We need the top skin of a drone's elevator, 657 wide; 150 a year.

From the hinge line, the elevator is 55 deep to its trailing edge. Its outside slopes in a straight line from 6.6 above the middle plane at the hinge line to 0.45 above it at the trailing edge, where the lower skin meets this one. Under the skin are a spar, whose upper land begins 2.4 aft, ribs at 170 and 327 either side of the middle, and hinge blocks at 95 and 285.

The tailplane's rear face stands 1 mm ahead of the hinge line, and the elevator turns 20 degrees each way. A servo feeds in up to 1.96 N·m near the middle, which twists both halves. The tail must be as light as we can make it. It works outdoors.

The outside is straight from front to back, so the skin can be a flat rectangle, 657 x 52.7, cut on the laser with no bending.

Twist sets the load. About 1 N·m goes to each side, and the closed section encloses some 350 mm²: 980 / (2 x 350) = 1.4 N/mm. In 0.4 mm plywood that is 3.5 MPa. The piece weighs only about 10 g. At the trailing edge two such skins fit in the 0.9 mm available, with a thin bond between them.

The front edge lies 2.6 aft of the hinge line. It covers all but 0.2 mm of the spar's land, and at 20 degrees up it still passes the tailplane's rear face with more than 1 mm. Paint seals the wood.

The part in build123d (millimetres):

```python
"""Elevator upper skin, drawn flat: its trailing edge is on Y = 0, its front edge toward -Y, and its outside on top."""

import math
from typing import NamedTuple
from build123d import *

CUT = Mode.SUBTRACT
BOND = 0.1
FLAP_SKIN = 0.4
FLAP_EDGE = 0.45
FLAP_END_GAP = 1.5
APEX = 0.5
HORN = 2
HORN_X = 16
HORN_SLOT = 34


class Flap(NamedTuple):
    span: float
    chord: float
    half: float  # half thickness at the hinge
    bevel: float
    droop: float  # of its middle plane against the fixed surface's datum
    lip: float  # where the upper skin begins
    hinge: tuple  # y, z in the fixed surface
    spar: float  # thickness of the fixed spar that carries the hinges
    hinges: tuple
    ribs: tuple


TAIL_HALF = 330
TAIL_HINGE = 215
ELEVATOR = Flap(2 * (TAIL_HALF - FLAP_END_GAP), 55, 6.6, 22, 0, 2.6, (TAIL_HINGE, 0), 4, (-285, -95, 95, 285), (-327, -170, 170, 327))


def cos(degrees):
    return math.cos(math.radians(degrees))


def tan(degrees):
    return math.tan(math.radians(degrees))


def pane(x, y, radius=0, mode=Mode.ADD):
    with Locations((sum(x) / 2, sum(y) / 2)):
        size = abs(x[1] - x[0]), abs(y[1] - y[0])
        RectangleRounded(*size, radius, mode=mode) if radius else Rectangle(*size, mode=mode)


def flap_slope(flap):
    return math.degrees(math.atan((flap.half - FLAP_EDGE) / flap.chord))


def flap_inside(flap, y):
    """Half the room between the skins, less the bond line."""
    return FLAP_EDGE + (flap.chord - y) * tan(flap_slope(flap)) - FLAP_SKIN / cos(flap_slope(flap)) - BOND


def flap_shoulder(flap):
    return round(APEX + (flap_inside(flap, 4) - 1) * tan(flap.bevel), 1)


flap = ELEVATOR
upper = True

width = (flap.chord - (flap.lip if upper else flap_shoulder(flap))) / cos(flap_slope(flap))
with BuildPart() as skin:
    with BuildSketch():
        pane((-flap.span / 2, flap.span / 2), (-width, 0))
        if not upper:
            pane((HORN_X - HORN / 2 - BOND, HORN_X + HORN / 2 + BOND), (-width, HORN_SLOT - flap.chord), mode=CUT)
    extrude(amount=FLAP_SKIN)

result = skin.part
```
